This small foot sits on top of a clamp screw and presses against the underside of a wooden table, so that the turning screw does not chew the wood.

Heights are from the screw's shoulder:
- shoulder: 8 mm across with a 0.4 mm chamfer;
- spigot: 4 mm across and 2.3 mm long, then a peened head 6 mm across whose top is at 3.5 mm;
- the head must never touch the table;
- the pad stops when it meets the wood, while the screw turns on inside it with up to 2,000 N;
- it should rock slightly to suit an uneven underside;
- the clamp frame's back stands 15.5 mm from the screw's axis.

Kitchen damp and washing. 50,000 a year, one per grinder.

A dished disc does everything asked, and at this volume a press makes it quickly: blanked, dished and pierced from 2 mm S355 sheet, then tinned. It is not hardened, so it does not cut into the softer screw.

The dish is 5.3 mm high, which keeps the peened head 1.8 mm below the rim. Its floor is wide enough for the head to lie flat. The 4.4 mm hole is 0.4 mm over the spigot, so the pad turns and rocks. Around it the screw's shoulder bears on about 25 mm², or 80 MPa at 2,000 N.

At 25.5 mm across, the pad clears the frame's back by 2.75 mm. The weak point is the rim: its flat is only about 1.2 mm wide, so full clamping presses with some 20 MPa and will mark soft wood.

The model, in CadQuery:

```python
"""Clamp pad."""

import math

import cadquery as cq

PAD_D, PAD_T, PAD_H, PAD_FLOOR_D, PAD_DISH_D, PAD_BEND = 25.5, 2, 5.3, 10.5, 21, 3.5
PAD_HOLE = 4.4


def pad_section(inner=PAD_HOLE / 2, outer=PAD_D / 2):
    low, high = PAD_T / 2, PAD_H - PAD_T / 2
    slope = math.atan2(high - low, (PAD_DISH_D - PAD_FLOOR_D) / 2)
    setback = PAD_BEND * math.tan(slope / 2)
    tight, wide = PAD_BEND - PAD_T / 2, PAD_BEND + PAD_T / 2

    def floor_bend(radius, angle):
        x, z = PAD_FLOOR_D / 2 - setback, low + PAD_BEND
        return x + radius * math.sin(angle), z - radius * math.cos(angle)

    def rim_bend(radius, angle):
        x, z = PAD_DISH_D / 2 + setback, high - PAD_BEND
        return x - radius * math.sin(angle), z + radius * math.cos(angle)

    return (
        cq.Workplane("XZ")
        # underside, from the hole outwards
        .moveTo(inner, 0)
        .lineTo(*floor_bend(wide, 0))
        .threePointArc(floor_bend(wide, slope / 2), floor_bend(wide, slope))
        .lineTo(*rim_bend(tight, slope))
        .threePointArc(rim_bend(tight, slope / 2), rim_bend(tight, 0))
        .lineTo(outer, PAD_H - PAD_T)
        # upper side, back to the hole
        .lineTo(outer, PAD_H)
        .lineTo(*rim_bend(wide, 0))
        .threePointArc(rim_bend(wide, slope / 2), rim_bend(wide, slope))
        .lineTo(*floor_bend(tight, slope))
        .threePointArc(floor_bend(tight, slope / 2), floor_bend(tight, 0))
        .lineTo(inner, PAD_T)
        .close()
    )


result = pad_section().revolve(360, (0, 0, 0), (0, 1, 0))
```
